A robot's elbow swings between two cheeks. A reducer in the right cheek drives and locates it; this part carries its left side and lets the cables through.

Datum: the left cheek's outer seat, on the joint's axis, z outward. The cheek has a 73 mm bore from z = 0 to −10 and six M4 threads on an 85 mm circle, in a recess 96 mm across. The bore may be 0.1 mm off the reducer's axis. A thin 55 x 68 x 7 mm ball bearing stands between z = −20 and −13; its outer ring slides in the elbow. A stop block hangs under the seat on two M4 screws, 12 mm apart, 42.3 mm from the axis and midway between two of the six threads.

A 14 mm cable bundle passes through the middle and twists by 260 degrees. Radial load: 1.9 kN with the tool jammed. It goes in last, by hand, and must come out again. 1,200 a year, 0 to 45 °C.

Everything here is round about one axis, so I turn it from 6061-T6 tube, with journal, spigot and bore in one chucking so that they run true to each other.

The journal is 55.02 mm, tight in the bearing. The inner ring sits between a shoulder and a snap ring, in a groove 0.6 mm deep. The bearing thus comes in and out with the support, and no pressing force passes through its balls.

The reducer already fixes the axis, and the cheek's bore may be off it. The spigot is therefore 72.6 mm, 0.4 mm loose. The bearing centres the support, and the screws are tightened afterwards. Six M4 at 3.8 kN and a friction of 0.15 hold 3.4 kN, against 1.9.

The bore is 47 mm, which leaves 3.4 mm of wall under the snap ring's groove and gives the cables room to twist. Its mouths are flared so that they do not chafe. Two M4 threads in the 4 mm flange jack the support out.

The model, in CadQuery:

```python
"""J3 support."""

import cadquery as cq

LEAD_IN = 0.5
JOURNAL_GRIP = 0.02  # of an aluminium journal in its bearing, which has C3 clearance; it is still tight at 0 C
CENTRING = 0.4  # play on a support's spigot, more than the seats of one joint can be out of line
CLEAR = {2.5: 2.9, 3: 3.4, 4: 4.5, 5: 5.5}
SUPPORT_3 = dict(bearing=(55, 68, 7), d=94, pcd=85, pilot=73, bore=47, seat=72, neck=62, inner=52, flange=4)
SNAP = dict(deep=0.6, groove=1.6, end=3.5)  # the snap ring's groove, and how far the journal stands out of the bearing
STOP_SPAN = 12
BLOCK_INSET = 0.2

C = LEAD_IN

s = SUPPORT_3
bore, _, width = s["bearing"]
end, neck = s["inner"] - s["seat"], s["neck"] - s["seat"]
journal, pilot = (bore + JOURNAL_GRIP) / 2, (s["pilot"] - CENTRING) / 2
tip, root = end - SNAP["end"], bore / 2 - SNAP["deep"]
flange = s["flange"]

# profiles of (radius, level)
groove = [(journal, end - SNAP["groove"]), (root, end - SNAP["groove"]), (root, end), (journal, end)]
outside = [
    (journal - C, tip),
    (journal, tip + C),
    *groove,
    (journal, end + width),
    (journal + 2, end + width),
    (journal + 2, neck),
    (pilot - C, neck),
    (pilot, neck + C),
    (pilot, 0),
    (s["d"] / 2, 0),
    (s["d"] / 2, flange - C),
    (s["d"] / 2 - C, flange),
]
inside = [
    (s["bore"] / 2 + 1.5, tip),
    (s["bore"] / 2, tip + 1.5),
    (s["bore"] / 2, flange - 4),
    (s["bore"] / 2 + 4, flange),
]

# The middles of the stop block's round ends
block_y = -(s["pcd"] / 2 - BLOCK_INSET)
block_ends = [(-STOP_SPAN / 2, block_y), (STOP_SPAN / 2, block_y)]

result = (
    cq.Workplane("XZ")
    .polyline([*outside, *reversed(inside)])
    .close()
    .revolve(360, (0, 0, 0), (0, 1, 0))
    # flange and stop block screws
    .faces(">Z")
    .workplane(origin=(0, 0, flange))
    .polarArray(s["pcd"] / 2, 0, 360, 6)
    .hole(CLEAR[4])
    .faces(">Z")
    .workplane(origin=(0, 0, flange))
    .pushPoints(block_ends)
    .hole(CLEAR[4])
    # jacking threads
    .faces(">Z")
    .workplane(origin=(0, 0, flange))
    .polarArray(s["pcd"] / 2, 30, 360, 2)
    .hole(4)
)
```
